Each side frame of our six-wheeled rover swings about 9° either way on a fixed stainless axle. This hub is its bearing. We need two a year.

Datum is the frame plate's inner face, which stands 11 mm outside the body's side. The plate is 3 mm thick, with an 8.5 mm centre hole and three 3.4 mm holes for M3 screws, 120° apart at 8 mm radius. The axle's journal is 5.94 mm in diameter and runs from the body's side to 0.25 mm past the plate's outer face, where a washer retains the frame.

The wheels carry up to 18 N a side, 48 mm outboard of the hub's middle, so the hub must resist tilting as well as weight. It runs dry, in soil dust.

Tilt matters more than weight: 18 N × 48 mm = 860 N mm. A 3 mm plate alone would rock on the axle, so the bearing needs length.

The hub fills the gap to the body, 10.75 with 0.25 of play, and a spigot carries the bore on through the plate. That makes 13.75 of bore. The tilt becomes about 94 N near each end, roughly 2 MPa on average, which acetal bears at this slow swing. Acetal also runs dry on stainless steel.

It is turned from bar, with spigot, face and 6 mm bore cut in one chucking so that the plate sits square to the axle. The spigot is 8.3 and centres the hub in the plate's 8.5 hole to within 0.1.

The body is 24 in diameter, which leaves 2.5 of wall outside the three M3 threads. They are tapped right through, for plenty of thread in plastic.

The part in CadQuery (millimetres):

```python
"""Rocker hub. The face that the rocker is screwed to is at z = 0."""

from math import cos, radians, sin
import cadquery as cq


def toward(point, length, angle):
    """The point that lies length away from point, at angle."""
    return point[0] + length * cos(radians(angle)), point[1] + length * sin(radians(angle))


LEAD_IN = 0.3
END_PLAY = 0.25
BODY_HALF = 42
ROCKER_T = 3
ROCKER_FACE = 56
ROCKER_X = ROCKER_FACE - ROCKER_T
AXLE_D = 6
HUB_D, HUB_SPIGOT, HUB_BOLT_R = 24, 8.5, 8
HUB_L, HUB_PILOT = ROCKER_X - BODY_HALF - END_PLAY, HUB_SPIGOT - 0.2
HUB_BOLTS = [toward((0, 0), HUB_BOLT_R, a) for a in (0, 120, 240)]

result = (
    cq.Workplane("XY")
    .circle(HUB_D / 2)
    .extrude(-HUB_L)
    .faces(">Z")
    .workplane()
    .circle(HUB_PILOT / 2)
    .extrude(ROCKER_T)
    .faces(">Z")
    .workplane()
    .hole(AXLE_D)
    .faces("<Z")
    .edges()
    .chamfer(LEAD_IN)
    .faces(">Z")
    .edges(cq.selectors.RadiusNthSelector(-1))
    .chamfer(LEAD_IN)
    .faces(">Z")
    .workplane(origin=(0, 0, 0))
    .pushPoints(HUB_BOLTS)
    .hole(3)  # M3, through
)
```
